- Joins the pelvis of a toy robot to its torso and carries the rocker that links the legs.
- Datum: middle of the hip axis; x sideways, y back, z up.
- Pelvis: seats at y 14, pilots at (x ±10.4, z −3.8 and 5.8); a 6.1 mm socket at x 0, z 0.
- Torso back: inner face at y 14, 2.5 mm holes at (±10.4, 30.2), lead window 9.6 wide, z 27.2 to 32.8. The pack behind it, from y 15.6, has the 1.8 mm pilots for those two holes.
- Torso floor: 1.6 thick, underside at z 20.5, opening 32.2 wide.
- Rocker: 6.15 bore on the y axis, from y 5.8 to 9.8; a washer-head 2.3 mm screw holds it from the front.
- Hip cranks: 10.2 mm hubs on the hip axis, x ±12.6 to ±19. Motor leads pass just above, near y 1.
- Crank fingers: swing at x ±9 to ±13, back to y 9.8.
- Link axle: 4 mm, right across at y 10.6, z −9.
- Main board: y 10.8 to 12, from z 35.8 up.
- Waist shell: meets this part at y 0, 31.6 wide, z 14 to 29.
- Load: 110 N down from the torso. 200,000 a year.

A channel suits a part that needs a flat back for screws and open space in front for cranks and leads. It is moulded in ABS, 31.6 mm wide and 14 mm deep, with a 2 mm web and 1.6 mm flanges.

Ledges on each flange take the torso's floor between them with 0.07 mm to spare at the front, so the screws don't carry the torso alone. At 55 N a side and a lever near 1.5 mm, a lower ledge 12 mm long and on average 2.4 mm thick would see about 7 MPa under an even load. But draft drops its top by 0.15 mm toward the rear, so the front end bears first: the front 4 mm alone, 2.5 mm thick, would see about 20 MPa, half the yield strength of ABS (near 40 MPa).

The rocker turns on a 6 mm post moulded onto the web, which saves a pin. Opposite it a 6 mm spigot, 4 mm long, centres the frame in the pelvis.

Round notches of 11.4 mm clear the crank hubs. Below the waist the flanges start at y 3.4, which lets the motor leads through. A slot, open at the top, matches the lead window.

The channel's ends run 10.6 mm along the pull at the bottom and 8 mm at the top. Square to the web, they would have no draft and would drag on the mould over that whole length. So both have 0.5° and narrow toward the rear, by 0.09 mm at the bottom and 0.07 mm at the top.

The part in build123d (millimetres):

```python
"""Hip frame. Here z counts from the floor: the middle of the hip axis lies at (0, 0, HIP_Z), 131.84 up."""

import math
from build123d import *

THIGH_L = 43.5
KNEE_Z = 89
STRIDE = 10
HIP_Z = KNEE_Z + THIGH_L * math.cos(math.radians(STRIDE))
WALL = 1.6
DRAFT = 1
PILOT_D = 1.8
CLEAR_D = 2.5
CHEST_Z = (152.3, 210.5)
BACK_Y = 15.6
LOOM_WINDOW = (4.8, 159, 164.6)  # half width, bottom, top: passes the leads' plugs from the torso into the pack
WAIST_W = 15.8
CRESCENT = [(0, 139.4, 22), (10, 141, 9), (16, 146.5, 3), (16, 160.7)]
FRAME_Y, FRAME_T, FRAME_Z, FRAME_SCREW_X, FRAME_ROWS = 12, 2, (125.4, 166.5), 10.4, (128, 137.6, 162)  # a channel from the hips into the torso
FRAME_LOW, FRAME_HIGH = ([(side * FRAME_SCREW_X, z) for z in rows for side in (1, -1)] for rows in (FRAME_ROWS[:2], FRAME_ROWS[2:]))
LEDGE_X, LEDGE_Z = 18.6, 149.7  # the ledges that take the torso's floor between them
CRANK_HUB_R = 5.1
ROCKER_Y, ROCKER_T, ROCKER_POST_D, FRAME_SPIGOT_L = 5.8, 4, 6, 4
X, Y, Z = Vector(1, 0, 0), Vector(0, 1, 0), Vector(0, 0, 1)
SIDE = Plane.YZ
TOP = Plane.XY
REAR = Plane((0, 0, 0), x_dir=-X, z_dir=Y)  # (-x, z) rising backward
CUT = Mode.SUBTRACT


def tan(degrees):
    return math.tan(math.radians(degrees))


def oblong(u0, u1, v0, v1, r=0):
    return [(u0, v0, r), (u1, v0, r), (u1, v1, r), (u0, v1, r)]


def outline(corners, inset=0.0):
    """A closed wire through corners (u, v) or (u, v, radius), each side moved inward by inset."""
    points = [Vector(*c[:2]) for c in corners]
    hand = math.copysign(1, sum(a.cross(b).Z for a, b in zip(points, points[1:] + points[:1])))
    bends = []
    for k, corner in enumerate(corners):
        a, b = (points[k] - points[k - 1]).normalized(), (points[(k + 1) % len(points)] - points[k]).normalized()
        at = points[k] + Z.cross(a + b) * (hand * inset / (1 + a.dot(b)))
        r = max(corner[2] - inset * math.copysign(1, hand * a.cross(b).Z), 0.15) if corner[2:] and corner[2] else 0
        half = math.acos(max(-1, min(1, a.dot(b)))) / 2
        bends.append((at - a * r * math.tan(half), at + (b - a).normalized() * r * (1 / math.cos(half) - 1) if r else None, at + b * r * math.tan(half)))
    edges = []
    for (start, middle, end), (following, _, _), a, b in zip(bends, bends[1:] + bends[:1], points, points[1:] + points[:1]):
        assert (following - end).dot(b - a) > -1e-6, f"the radii at {a} and {b} overlap"
        if middle is not None:
            edges.append(Edge.make_three_point_arc(start, middle, end))
        if (following - end).length > 1e-6:
            edges.append(Edge.make_line(end, following))
    return Wire(edges)


def stack(levels, plane=TOP, ruled=True):
    """A solid through levels (height, corners) or (height, corners, inset) over the plane."""
    return Solid.make_loft([plane.offset(h) * outline(*shape) for h, *shape in levels], ruled)


def slab(corners, h0, h1, plane=TOP, draft=DRAFT, inset=0.0):
    """An outline raised from h0 to h1, narrowing by the draft."""
    if not draft:
        return Solid.extrude(Face(plane.offset(h0) * outline(corners, inset)), plane.z_dir * (h1 - h0))
    return stack([(h0, corners, inset), (h1, corners, inset + abs(h1 - h0) * tan(draft))], plane)


def post(at, h0, h1, d, plane=TOP, draft=0.5):
    """A round boss, pin or hole at (u, v): d across at h0, narrowing toward h1 (a negative draft widens it)."""
    base = Plane(plane.from_local_coords((*at, h0)), x_dir=(plane.x_dir + plane.y_dir * 0.6).normalized(), z_dir=plane.z_dir * math.copysign(1, h1 - h0))
    return Solid.make_cone(d / 2, d / 2 - abs(h1 - h0) * tan(draft), abs(h1 - h0), base) if draft else Solid.make_cylinder(d / 2, abs(h1 - h0), base)


def turned(profile, plane=TOP, at=(0, 0), inset=0.0):
    """A profile of corners (radius, height) or (radius, height, fillet), revolved about the plane's normal."""
    return plane * (Pos(*at) * (Rot(0, 0, 31) * Solid.revolve(Face(Plane.XZ * outline(profile, inset)), 360, Axis.Z)))


def hand(part, side):
    """A left piece as it is (side 1), or its mirror image for the right (side -1)."""
    return part if side > 0 else part.mirror(SIDE)


def pilot(at, seat=0, depth=8, plane=SIDE, d=PILOT_D):
    """The hole that a tapping screw cuts its thread in, with a lead-in."""
    way, r = math.copysign(1, depth), d / 2 + 0.03
    return turned([(0, seat - way * 0.5), (r + 0.32, seat - way * 0.5), (r, seat + way * 0.4), (r - abs(depth) * tan(0.55), seat + depth), (0, seat + depth)], plane, at)


def pair(*solids):
    return [hand(solid, side) for solid in solids for side in (1, -1)]


def ledges(plane, deep, end):
    """On each side, one under the torso's floor and one over it; they reach out to end at their far end."""
    floor, inner, draft = CHEST_Z[0], WAIST_W - 1.4, deep * tan(0.7)
    levels = (LEDGE_Z, floor - 0.02), (floor + WALL + 0.05, floor + 2 * WALL + 0.3)
    return pair(*(stack([(0, oblong(inner, LEDGE_X, low, high)), (deep, oblong(inner, end, low + draft, high - draft))], plane) for low, high in levels))


def channel(wall=0.0):
    """The hip frame's section, which is also the waist's rear."""
    low, rear = -float(wall > 0) - wall, FRAME_Y + (wall or FRAME_T)
    return slab([(WAIST_W, low), (WAIST_W - 0.25, rear, 2.6), (0.25 - WAIST_W, rear, 2.6), (-WAIST_W, low)], FRAME_Z[0] - wall, FRAME_Z[1] + wall, TOP, 0, wall)


def frame_notches():
    """The flanges give way to the cranks and the motors' leads, and taper off above the waist."""
    (low, high), waist_top = FRAME_Z, CRESCENT[-1][1]
    edges = [[(-1, low - 1), (3.4, low - 1), (3.4, 146, 2), (-1, 146)], [(-1, waist_top), (0, waist_top), (7, high + 1), (-1, high + 1)]]
    return [post((0, HIP_Z), -20, 20, 2 * CRANK_HUB_R + 1.2, SIDE, 0), *(slab(edge, -20, 20, SIDE, 0) for edge in edges)]


def loom_window(over=0):
    half, low, high = LOOM_WINDOW
    return slab(oblong(-half, half, low, high + over, 0.8), FRAME_Y - 1, BACK_Y + 4, REAR, 0)


hip, rear = (0, HIP_Z), FRAME_Y + FRAME_T
with BuildPart() as frame:
    add(channel() & slab(oblong(-20, 20, *FRAME_Z), -1, FRAME_Y + FRAME_T + 1, REAR, 0.5))  # its ends narrow toward the rear, to leave the mould
    add([channel(WALL), *frame_notches(), loom_window(5)], mode=CUT)
    add(ledges(REAR, FRAME_Y, LEDGE_X - 0.4))
    add([post(hip, FRAME_Y, ROCKER_Y + ROCKER_T + 0.1, ROCKER_POST_D + 3, REAR), post(hip, FRAME_Y, ROCKER_Y - 0.1, ROCKER_POST_D + 0.06, REAR)])  # the rocker's post
    add(post(hip, rear, rear + FRAME_SPIGOT_L, ROCKER_POST_D, REAR))  # its spigot, which stands in the pelvis
    add([post(at, 10, 16, CLEAR_D, REAR, 0) for at in FRAME_LOW + FRAME_HIGH] + [pilot(hip, ROCKER_Y - 0.1, 11, REAR)], mode=CUT)

result = frame.part
```
